This cross beam of a bench liquid handler, 200 a year, spans 824 mm between two uprights and carries two 15 mm profile rails, 878 mm long so that they run on 27 mm into each upright, 104 mm apart with M4 screws every 60 mm, on which a cantilevered arm turns 30 N m. Measured from the rail face and the lower rail's centre line, the drive screw runs 7 mm in front and 61 mm up, its 34 mm high nut housing reaches 10 mm behind the face, and its 56.4 mm square motor lies inside the left end, 46.8 mm behind and 61 mm up, sliding 1 mm each way; a flat cable rolls underneath, back to 44.8 mm behind the face and up to 19 mm below the line. Covers lie on the beam at 145 mm above and 37 mm below the line, plates at both ends hold the screw's bearings, and the beam may reach 90 mm back. A cable chain's anchor is held to the back by two M4 screws 40 mm apart, 59 mm right of the middle and 118 mm above the line, and its leads come out through a 22 mm hole 45 mm lower. An M5 home sensor stands in the rail face, 395 mm left of the middle and 24 mm up. The flat cable's fixed end hangs under the beam from two M3 screws, 19 and 43 mm left of the middle and 25 mm behind the face.

The beam must be stiff in twist, hold two rails true, and still leave room for a screw, a motor and a moving cable. One extrusion in 6063-T6 does all of this, and 200 × 0.824 = 165 m a year justifies a die.

The section is a closed box, 182 mm high and 81 mm deep, with walls of 3.5 to 4 mm. A channel 14 mm deep and 38 mm high clears the nut housing by 4 mm behind and 2 mm above and below. The wall behind the channel stays just clear of the motor. A trough below, open to the front and underneath and 49 mm deep, takes the rolling cable.

Behind each rail the metal is 10 mm thick, enough for M4 threads. Each rail rests on a 2 mm shoulder. Both seats are milled in one set-up with the ends, because extruded faces are not straight enough for rails. Each end has four M6 threads and two dowel holes for the upright, and two M5 threads and two 3 mm dowel holes that keep the screw in line with the rails.

CAD program (build123d, mm):

```python
"""X beam. x = 0 is the middle of its length; the rail face lies at y = 300 and the lower rail's centre line at z = 417; y points back and z up."""

from build123d import *

RIGHT, LEFT, BACK, FORE, UP, DOWN = (1, 0, 0), (-1, 0, 0), (0, 1, 0), (0, -1, 0), (0, 0, 1), (0, 0, -1)
CUT = Mode.SUBTRACT
STANDING = (Align.CENTER, Align.CENTER, Align.MIN)
PITCH = {3: 0.5, 4: 0.7, 5: 0.8, 6: 1, 6.35: 0.907, 10: 1, 16: 1.5, 20: 1.5}  # 6.35 is the 1/4-28 fluid port
DOWEL, SMALL_DOWEL, PRESS, SLIP = 4, 3, -0.03, 0.02
REAR_Y = 381
SPAN = 412
TOP_Z = 565
BOTTOM_Z = 377
BEAM_COVER_T = 3
BEAM_Z = (BOTTOM_Z + BEAM_COVER_T, TOP_Z - BEAM_COVER_T)
BEAM_BOLTS, BEAM_DOWELS = [(312, 406), (312, 550), (370, 392), (370, 550)], [(312, 538), (370, 404)]
TROUGH_Y, TROUGH_Z, TROUGH_WALL = 349, 399, 4  # under the beam, for the flexing cable
DUCT_Y, PLUG_WAY = 341, 22  # the hole passes a 10-way Micro-Fit plug
BEAM_COVER_SCREWS = [(x, 358) for x in (-360, -120, 120, 360)]
X_RAIL = (15, 12.5, 60, 4, 5.3)
SEAT_Y, X_RAILS_Z, X_RAIL_L = 300, (417, 521), 878
X_SCREW_Y, X_SCREW_Z = 293, 478
X_HOME = (-395, 441)
PLATE_SCREWS, PLATE_DOWELS = ([(y, X_SCREW_Z + s * 26) for s in (-1, 1)] for y in (307, 313.5))  # the dowels hold both bearings in line with the rails
PLATE_DOWEL_IN = 6
CHAIN_X = 59
ANCHOR_Z = 535
FLEX_R = 27.5
BEAM_MOUTH_X = -25
FLEX_Y = 288
CLIP_HOLES = [(-18, -18), (6, -18)]
HOUSING_HALF = 17


def facing(at, way, turn=0):
    """A place whose z points along way."""
    across = RIGHT if not way[0] else BACK
    return Location(Plane(at, x_dir=across, z_dir=way)) * Rot(0, 0, turn)


def at_x(x, spots):
    return [(x, y, z) for y, z in spots]


def at_y(y, spots):
    return [(x, y, z) for x, z in spots]


def at_z(z, spots):
    return [(x, y, z) for x, y in spots]


def row(middle, length, pitch):
    """A rail's screws, as many as it has room for, or one fewer at a pitch over 50."""
    count = int((length - 12) // pitch) + 1 - (pitch > 50)
    return [middle + (k - (count - 1) / 2) * pitch for k in range(count)]


def patch(a, b, radius=0, mode=Mode.ADD):
    """A rectangle between two spans, in the open sketch."""
    with Locations((sum(a) / 2, sum(b) / 2)):
        size = abs(a[1] - a[0]), abs(b[1] - b[0])
        RectangleRounded(*size, radius, mode=mode) if radius else Rectangle(*size, mode=mode)


def rods(spots, way, d, length, mode=Mode.ADD):
    with Locations(*[facing(p, way) for p in spots]):
        Cylinder(d / 2, length, align=STANDING, mode=mode)


def holes(spots, way, d, depth):
    rods(spots, way, d, depth, CUT)


def tapped(spots, way, d, depth, blind=True):
    holes(spots, way, d, depth)
    if blind:
        holes(spots, way, round(d - PITCH[d], 1), depth + 2 * PITCH[d])


def dowel_holes(spots, way, depth, fit=SLIP, d=DOWEL):
    """Blind and reamed for a dowel; the drilled hole runs on below the reamer."""
    holes(spots, way, d + fit, depth)
    holes(spots, way, round(d + fit - 0.15, 1), depth + 0.5)


X_RAIL_SCREWS = [(x, z) for z in X_RAILS_Z for x in row(0, X_RAIL_L, X_RAIL[2])]
ANCHOR_SCREWS = [(CHAIN_X + x, ANCHOR_Z) for x in (-20, 20)]
BEAM_MOUTH = (BEAM_MOUTH_X, FLEX_Y + 2 * FLEX_R, TROUGH_Z)
clip_screws = lambda mouth: [(mouth[0] + x, mouth[1] + y, mouth[2]) for x, y in CLIP_HOLES]


def beam_section():
    """Closed box with two rail seats, a channel for the ball screw and a trough for the flexing cable."""
    channel_y, wall = X_SCREW_Y + HOUSING_HALF + 4, 3.5
    with BuildSketch() as void:
        patch((SEAT_Y + 4, REAR_Y - wall), (BEAM_Z[0] + 4, BEAM_Z[1] - 4))
        patch((SEAT_Y, channel_y + wall), (X_SCREW_Z - 33, X_SCREW_Z + 33), mode=CUT)
        for z in X_RAILS_Z:
            patch((SEAT_Y, SEAT_Y + 10), (z - 10, z + 10), mode=CUT)
        patch((REAR_Y - 7, REAR_Y), (ANCHOR_Z - 6, TOP_Z), mode=CUT)
        patch((SEAT_Y, TROUGH_Y + TROUGH_WALL), (BOTTOM_Z, TROUGH_Z + TROUGH_WALL), mode=CUT)
        for y, z in BEAM_BOLTS + BEAM_DOWELS:
            patch((y - 7, REAR_Y) if y > DUCT_Y else (SEAT_Y, y + 7), (z - 7, TOP_Z) if z > X_SCREW_Z else (BOTTOM_Z, z + 7), mode=CUT)
        fillet(void.vertices(), 1.5)
    with BuildSketch() as section:
        patch((SEAT_Y, REAR_Y), BEAM_Z)
        patch((SEAT_Y - 5, channel_y), (X_SCREW_Z - 19, X_SCREW_Z + 19), 2, CUT)
        patch((SEAT_Y - 5, TROUGH_Y), (BOTTOM_Z, TROUGH_Z), 1.5, CUT)
        for z in X_RAILS_Z:  # shoulders under the rails
            patch((SEAT_Y - 2, SEAT_Y), (z - X_RAIL[0] / 2 - 4, z - X_RAIL[0] / 2))
        add(void.sketch, mode=CUT)
    return section.sketch


with BuildPart() as beam:
    extrude(Plane.YZ * beam_section(), amount=SPAN, both=True)
    for x, way in ((-SPAN, RIGHT), (SPAN, LEFT)):
        tapped(at_x(x, BEAM_BOLTS), way, 6, 17)
        dowel_holes(at_x(x, BEAM_DOWELS), way, 10)
        tapped(at_x(x, PLATE_SCREWS), way, 5, 12)
        dowel_holes(at_x(x, PLATE_DOWELS), way, PLATE_DOWEL_IN, PRESS, SMALL_DOWEL)
    tapped(at_y(SEAT_Y, X_RAIL_SCREWS), BACK, 4, 10, blind=False)
    tapped(at_y(SEAT_Y, [X_HOME]), BACK, 5, 4, blind=False)
    tapped(clip_screws(BEAM_MOUTH), UP, 3, TROUGH_WALL, blind=False)
    tapped(at_z(BEAM_Z[1], BEAM_COVER_SCREWS), DOWN, 3, 4, blind=False)
    tapped(at_z(BEAM_Z[0], BEAM_COVER_SCREWS), UP, 3, 4, blind=False)
    tapped(at_y(REAR_Y, ANCHOR_SCREWS), FORE, 4, 7, blind=False)
    holes([(CHAIN_X, REAR_Y, ANCHOR_Z - 45)], FORE, PLUG_WAY, 3.5)

result = beam.part
```
